A toy's propeller is driven through a slipping pinion, and this upright shaft holds the set together. Heights are from the pinion's lower face.

- The pinion is loose on the shaft: bore 2.1, height 5. It rests on a washer of 4 x 1.7 x 0.3 that lies below height 0 and must never come off.
- A coil spring, 3 across, sits on the pinion. It must be held at a length of 4 mm, where it pushes with 7 N.
- The housing gives a room 3.5 across up to height 9.9, then a bearing of 2.15 that ends at 17.2. The shaft goes in from below with pinion, spring and washer already on it.
- The propeller is pressed on afterwards. Its underside is at 17.4, and its blind bore is 1.67 across and 4.9 deep.

The pinion slips at 3 to 4 mN m, and speed is about 1,740 rpm. We need 800,000 a year.

Four diameters on a 2 mm pin, 800,000 times a year, suit cold heading from C10C wire: the collar is upset and the ends are reduced, with no chips.

The spring needs a stop at 5 + 4 = 9 mm. A collar 3 mm across and 0.6 thick gives it, and passes through the 3.5 mm room with 0.3 mm to spare above.

At the foot the shaft steps down from 2 to 1.6 mm. The washer stops at that shoulder, so the shoulder sets the spring's length and the riveting does not. The tail is then riveted to a head 2.4 across and 0.45 high, which holds the spring's 7 N for good.

The propeller's seat is 1.7 mm, 0.03 over its bore, and gets a knurl. Being thinner than the 2 mm journal, it lets the knurl pass through the bearing. It ends at 22.3 mm, where the propeller bottoms, so the press needs no gauge.

CAD program (CadQuery, mm):

```python
"""Propeller shaft. z counts from the toy's floor: the pinion's lower face, height 0 in the brief, is at z = 21."""

import cadquery as cq

PROP_Z = 38.4
SHAFT_D = 2
SEAT_D = 1.7
SPRING_COLLAR_D = 3
SPRING_COLLAR_T = 0.6
SPRING_L = 4
SHAFT_TOP = 43.3
PROP_PINION_Z, PROP_PINION_TOP = (21, 23.5), 26
WASHER_T = 0.3
TAIL_D, TAIL_HEAD_D, TAIL_HEAD_H = 1.6, 2.4, 0.45  # the end of a propeller shaft is riveted over its washer
TOWER = [(4.6, 25), (4.5, 27.2), (3.3, 27.2), (3.1, 30), (2.7, 30.4), (2.3, PROP_Z - 0.2)]


def stepped(lengths, point=0.2):
    """The (radius, z) outline of a pointed shaft from rows of diameter, from and to."""
    corners = [(d / 2, z) for d, *span in lengths for z in span]
    (r0, z0), (r1, z1) = corners[0], corners[-1]
    return [(0, z0), (r0 - point, z0), (r0, z0 + point), *corners[1:-1], (r1, z1 - point), (r1 - point, z1), (0, z1)]


def spring_seat(start, collar, end):
    """The rows of a shaft from start, a diameter and a place, over the spring's collar to end."""
    return [(*start, collar), (SPRING_COLLAR_D, collar, collar + SPRING_COLLAR_T), (SHAFT_D, collar + SPRING_COLLAR_T, end)]


def propeller_shaft_outline(riveted=True):
    """The washer stops at a shoulder that sets the spring's length. The propeller's seat is thinner than the journal, so that its knurl passes through the bearing in the housing's tower."""
    shoulder, under = PROP_PINION_Z[0], PROP_PINION_Z[0] - WASHER_T
    if riveted:
        tail = [(TAIL_HEAD_D, under - TAIL_HEAD_H, under), (TAIL_D, under, shoulder)]
    else:
        tail = [(TAIL_D, under - TAIL_HEAD_H * (TAIL_HEAD_D / TAIL_D) ** 2, shoulder)]
    return stepped([*tail, *spring_seat((SHAFT_D, shoulder), PROP_PINION_TOP + SPRING_L, TOWER[-1][1]), (SEAT_D, PROP_Z, SHAFT_TOP)])


riveted = True
profile = propeller_shaft_outline(riveted)

result = cq.Workplane("XZ").polyline(profile).close().revolve(360, (0, 0, 0), (0, 1, 0))
```
